Where each tail boom of a drone ends, one fitting joins boom and fin, fairs the boom's end and adds fin area below it; 40 are needed a year, for outdoor use. From the fitting's front mouth on the boom's axis, a 35 mm aluminium socket reaches 54 mm in, the upper fin (11% thick, 1.2 mm walls, open below, with a servo slot that lets in rain) starts 24 mm up and runs from 7 to 225 mm aft, a rudder swings behind it as far as 279 mm aft and from 27 mm up, the fin's upright 10 mm carbon spar stands 100 mm aft and reaches 20 mm below the axis, and two 2.5 mm leads rise from the boom 85 mm aft. The fin brings 8 N m sideways and 70 N up or down, and nothing may hang more than 155 mm below the axis, or it strikes the ground at take-off.

A fairing, a fin and two crossing sockets in one hollow piece call for printing at this number. ASA stands the sun, and paint covers it. The piece is printed standing on its mouth.

The socket is glued into a 35.3 mm bore with about 3 mm of plastic around it. Behind it the fairing tapers from 42 to 14 mm in diameter. The lower fin goes down 134 mm, inside the ground limit, and its leading edge sweeps back to leave a 141 mm chord at the bottom. A thin rib at half depth stiffens its walls of about 1 mm.

The spar is gripped over 44 mm, from 20 mm below the axis to the top. Its hole has a pointed roof, and the bulkhead that carries it is pitched, because both lie level on the printer and would otherwise sag.

A 6 mm high plug on top locates the upper fin, and a 12 mm hole lets the leads through.

Rain from the upper fin runs down this hole too. With no way out, over 200 ml would gather above the lower fin's rib and make the drone tail-heavy, so a 4 mm drain hole goes through one side wall, 64 mm below the axis and 200 mm aft, just above the rib. About 3 ml stays below the hole's edge. It is small enough to print without a pointed roof.

CAD program (FreeCAD, mm):

```python
"""Fin root."""

import math
import FreeCAD as App
import Part
from FreeCAD import Vector

PRINT_WALL, FIN_WALL = 1.0, 1.2
GLUE = 0.15  # epoxy line
SOCKET_D = 35
TAIL_SOCKET_END = 1887
TAIL_SOCKET = 70
# a foil is its thickness and camber, shares of the chord, and its tail, half of the trailing edge in mm
FIN_FOIL, FIN_Y, FIN_TAIL = (0.11, 0, 0.7), 1903, 279
FIN_FOOT, FIN_TOP, FIN_NOSES = 24, 329, (7, 82)  # heights over the boom, and the leading edge at both
KEEL_DEPTH, KEEL_NOSES = 134, (-2, 138)
KEEL_DRAIN = (-64, 200, 4)  # just above the lower fin's rib: height, y, diameter
FAIRING = [(0, 21), (40, 21), (80, 19.5), (130, 16.5), (200, 12.5), (270, 9), (283.5, 7)]  # y, radius
FIN_SPAR_Y, FIN_SPAR_D, FIN_SPAR_ENDS = 100, 10, (-20, 270)
FIN_PLUG = 6
FIN_PLUG_END = 44
FIN_LEAD_Y = (85, 160)
FAR = 600  # a cut that runs through all


def between(a, b, share):
    return a + (b - a) * share


def block(xs, ys, zs):
    """A box between limits."""
    return Part.makeBox(*(abs(b - a) for a, b in (xs, ys, zs)), Vector(min(xs), min(ys), min(zs)))


def boss(d, start, end):
    """A cylinder from one point to another."""
    way = Vector(*end) - Vector(*start)
    return Part.makeCylinder(d / 2, way.Length, Vector(*start), way)


def foil_point(root, chord, side, inset, foil):
    """A point of the upper (1) or lower (-1) surface, at root squared of the chord, moved inward by inset."""
    thickness, camber, tail = foil

    def surface(s):
        u = s * s
        half = 5 * thickness * (0.2969 * s - 0.126 * u - 0.3516 * u ** 2 + 0.2843 * u ** 3 - 0.1036 * u ** 4)
        return Vector(0, chord * u, chord * (side * half + 4 * camber * u * (1 - u)) + side * tail * u)
    way = (surface(root + 1e-4) - surface(root - 1e-4)).normalize()
    return surface(root) + Vector(0, way.z, -way.y) * (side * inset)


def spline(points, first, last):
    """The cubic spline through points at the parameters 0, 1, 2..., with the given derivatives at its ends."""
    n = len(points) - 1
    shares, slopes = [0], [first]
    for k in range(1, n):
        share = 1 / (4 - shares[-1])
        slopes.append(((points[k + 1] - points[k - 1]) * 3 - slopes[-1]) * share)
        shares.append(share)
    slopes.append(last)
    for k in range(n - 1, 0, -1):
        slopes[k] = slopes[k] - slopes[k + 1] * shares[k]
    after = [p + m * (1 / 3) for p, m in zip(points, slopes)]
    before = [p - m * (1 / 3) for p, m in zip(points, slopes)]
    poles = [points[0], after[0]]
    poles += [after[k] * 2 - before[k + 1] for k in range(1, n)]
    poles += [before[n], points[n]]
    curve = Part.BSplineCurve()
    curve.buildFromPolesMultsKnots(poles, [4] + [1] * (n - 1) + [4], [float(k) for k in range(n + 1)], False, 3)
    return curve


def foil_curve(station, side, inset, end, foil):
    x, nose, chord = station
    step = math.sqrt(end) / 12
    point = lambda k: foil_point(k * step, chord, side, inset, foil) + Vector(x, nose, 0)
    ways = [(point(k + 0.01) - point(k - 0.01)) * 50 for k in (0, 12)]
    return spline([point(k) for k in range(13)], *ways)


def foil_outline(station, inset, end, foil, last=12):
    """The section from its nose to the share end of its chord, or closed earlier, at the curves' point last."""
    upper, lower = (foil_curve(station, side, inset, end, foil) for side in (1, -1))
    tail = Part.LineSegment(lower.value(last), upper.value(last))
    return Part.Wire([lower.toShape(0, last), tail.toShape(), upper.toShape(0, last)])


def foil_body(stations, inset, end, foil):
    """A straight piece of wing along x."""
    return Part.makeLoft([foil_outline(s, inset, end, foil) for s in stations], True, True)


def fin_station(x):
    """The height x, the leading edge and the chord there."""
    nose = between(*FIN_NOSES, (x - FIN_FOOT) / (FIN_TOP - FIN_FOOT))
    return x, nose, FIN_TAIL - nose


def keel_station(x):
    """The height x, the leading edge and the chord there."""
    nose = between(*KEEL_NOSES, -x / KEEL_DEPTH)
    return x, nose, FIN_TAIL - nose


def fairing(inset):
    rows = [(y - (2 * inset if y > 280 else 0), r - inset) for y, r in FAIRING]
    wires = []
    for y, r in rows:
        wire = Part.Wire(Part.makeCircle(r))
        wire.Placement = App.Placement(Vector(0, y, 0), App.Rotation(Vector(1, 0, 0), -90))
        wires.append(wire)
    return Part.makeLoft(wires, True, False, False, 8)


def teardrop(d, x, y):
    """The front half of a circle with a pointed roof, for a hole that lies level on the printer."""
    def at(angle, r=d / 2):
        a = math.radians(angle)
        return Vector(x, y + r * math.cos(a), r * math.sin(a))
    roof = Part.makePolygon([at(45), at(0, d / math.sqrt(2)), at(-45)])
    return [Part.Arc(at(90), at(67.5), at(45)).toShape(), *roof.Edges, Part.Arc(at(-45), at(-67.5), at(-90)).toShape()]


def make_fin_root():
    """The boom's fairing with the fin that hangs below it; x is up. The spar's sleeve stands on a pitched bulkhead."""
    socket_end, deck = TAIL_SOCKET_END + TAIL_SOCKET - FIN_Y, FIN_FOOT - 1.5

    room = foil_body([keel_station(1.5 - KEEL_DEPTH), keel_station(-4)], PRINT_WALL + 0.1, 0.94, FIN_FOIL)
    room = room.fuse(foil_body([fin_station(3), fin_station(deck)], PRINT_WALL, 0.93, FIN_FOIL))
    room = room.fuse(fairing(PRINT_WALL + 0.2)).removeSplitter()
    room = room.cut(boss(2 * FAIRING[0][1] - 1, (0, -5, 0), (0, socket_end, 0)))
    room = room.cut(block((-KEEL_DEPTH / 2 - PRINT_WALL, -KEEL_DEPTH / 2), (0, FAR), (-50, 50)))
    sleeve, eaves = FIN_SPAR_D / 2 + GLUE + PRINT_WALL, FAIRING[0][1]
    ridge = FIN_SPAR_Y - sleeve
    x = FIN_SPAR_ENDS[0] - 2
    slope = [(ridge - eaves, eaves), (ridge - eaves + 1.4, eaves), (ridge - sleeve + 1.4, sleeve), (FIN_SPAR_Y, sleeve)]
    bulkhead = [(y, -z) for y, z in reversed(slope)] + [(ridge, 0)] + slope
    edges = Part.makePolygon([Vector(x, y, z) for y, z in bulkhead]).Edges + teardrop(2 * sleeve, x, FIN_SPAR_Y)
    room = room.cut(Part.Face(Part.Wire(edges)).extrude(Vector(FAR, 0, 0))).removeSplitter()

    piece = foil_body([keel_station(-KEEL_DEPTH), keel_station(-3)], 0, 1, FIN_FOIL)
    piece = piece.fuse(foil_body([fin_station(2), fin_station(FIN_FOOT)], 0, 1, FIN_FOIL))
    piece = piece.fuse(fairing(0)).removeSplitter()
    # the plug is the section inside the fin's skins, cut square at its end
    top, nose, chord = fin_station(FIN_FOOT + FIN_PLUG)
    plug = Part.Face(foil_outline((deck, nose, chord), FIN_WALL + 0.2, 0.985, FIN_FOIL, 8))
    plug = plug.extrude(Vector(top - deck, 0, 0))
    plug = plug.cut(block((0, FAR), (FIN_PLUG_END, FAR), (-100, 100)))
    piece = piece.fuse(plug).removeSplitter()
    piece = piece.cut(room)
    piece = piece.cut(boss(SOCKET_D + 2 * GLUE, (0, -1, 0), (0, socket_end, 0)))
    piece = piece.cut(boss(12, (15, FIN_LEAD_Y[0], 0), (FIN_FOOT + FIN_PLUG, FIN_LEAD_Y[0], 0)))
    x, r = FIN_SPAR_ENDS[0], FIN_SPAR_D / 2 + GLUE
    back = Part.Arc(Vector(x, FIN_SPAR_Y, -r), Vector(x, FIN_SPAR_Y - r, 0), Vector(x, FIN_SPAR_Y, r))
    spar = Part.Face(Part.Wire(teardrop(2 * r, x, FIN_SPAR_Y) + [back.toShape()]))
    piece = piece.cut(spar.extrude(Vector(FIN_FOOT - FIN_SPAR_ENDS[0], 0, 0)))
    x, y, d = KEEL_DRAIN
    piece = piece.cut(boss(d, (x, y, 0), (x, y, FAR)))  # through one side wall only
    return piece.removeSplitter()


result = make_fin_root()
Part.show(result)
```
